This piece holds a pair of angular contact bearings to the back of an upright plate, at the thrust end of a drive screw.

- Datum: the plate's back face, on the screw's axis.
- Plate: a bore 26 across and 7.5 deep locates the housing. M4 screws come through the plate at ±18, level with the axis, and reach 7.7 past its back.
- Bearings: 22 outside, 12 wide together. They rest on the bore's floor and stand 4.5 out of the plate. A 0.5 shim, chosen at assembly, takes up the last gap.
- A 14 mm collar turns with the screw right behind the bearings.
- The stage's floor lies 13.6 below the axis.
- Thrust 670 N either way, and 160 N of belt pull across the shaft.
- Light dust; 100 a year.

Pulled away from the plate, the bearings load this housing with the full 670 N; pushed the other way, they rest on the plate. So it needs a lip behind the outer rings. The lip is 2 mm thick, and in shear round the 22 mm seat it sees 670 / (π × 22 × 2) = 5 MPa. Its 15 mm bore runs 0.5 mm from the collar and keeps dust out.

A spigot 25.97 mm across centres it in the plate. It is 7.2 mm long, so it stops short of the bore's floor and the flange seats first. The bearing seat is 12.2 mm deep from the spigot's end, which leaves 0.5 mm for the shim.

Spigot, flange face and seat are milled in one set-up from 6061-T6, so that they run true, and masked when the rest is anodised. The flange is 7 mm thick, all of it thread for the M4 screws. It is 26.6 mm high and clears the floor by 0.3 mm.

The model, in build123d:

```python
"""Bearing housing. z = 0 lies on the back of the motor plate; the lip clamps the outer rings to the plate, through the shim."""

from build123d import *

LEAD_IN, SMALL_LEAD_IN = 0.5, 0.3  # chamfers; the seat and the spigot both take the small one
FIXED_BEARING = (22, 6, 13.8)
HOUSING_W, HOUSING_H, HOUSING_T, HOUSING_TOP, HOUSING_END = 46, 26.6, 7, 8, 9  # a flange that tapers from its top to its ends
HOUSING_M = 4
HOUSING_X = 18
LIP_BORE = 15
SPIGOT_D, SPIGOT_PLAY, SPIGOT_L, SPIGOT_SEAT_DEPTH = 26, 0.03, 7.2, 7.5
SHIM_T = 0.5
FIXED_Y = -SPIGOT_SEAT_DEPTH  # the pair lies on the floor of the plate's bore
COLLAR_Y = FIXED_Y + 2 * FIXED_BEARING[1]
HOUSING_DEPTH = SPIGOT_L + COLLAR_Y + SHIM_T
SIDES = (-1, 1)
HOUSING_SCREWS = [(side * HOUSING_X, 0) for side in SIDES]
HIGH = (Align.CENTER, Align.CENTER, Align.MAX)


def both_sides(half):
    """A symmetric outline from its right half."""
    return [*half, *[(-x, y) for x, y in reversed(half)]]


HOUSING_OUTLINE = both_sides([(HOUSING_TOP / 2, -HOUSING_H / 2), (HOUSING_W / 2, -HOUSING_END / 2), (HOUSING_W / 2, HOUSING_END / 2), (HOUSING_TOP / 2, HOUSING_H / 2)])


def seat(d, depth=None, lead_in=LEAD_IN):
    """A bore with a lead-in at each current location."""
    CounterSinkHole(d / 2, d / 2 + lead_in, depth, 90)


with BuildPart() as housing:
    with BuildSketch():
        Polygon(*HOUSING_OUTLINE, align=None)
        with Locations(*HOUSING_SCREWS):
            Circle(HOUSING_M / 2, mode=Mode.SUBTRACT)
    extrude(amount=HOUSING_T)
    Cylinder((SPIGOT_D - SPIGOT_PLAY) / 2, SPIGOT_L, align=HIGH)
    chamfer(housing.edges().group_by(Axis.Z)[0], SMALL_LEAD_IN)
    Hole(LIP_BORE / 2)
    with Locations(-Plane.XY.offset(-SPIGOT_L)):
        seat(FIXED_BEARING[0], HOUSING_DEPTH, SMALL_LEAD_IN)

result = housing.part
```
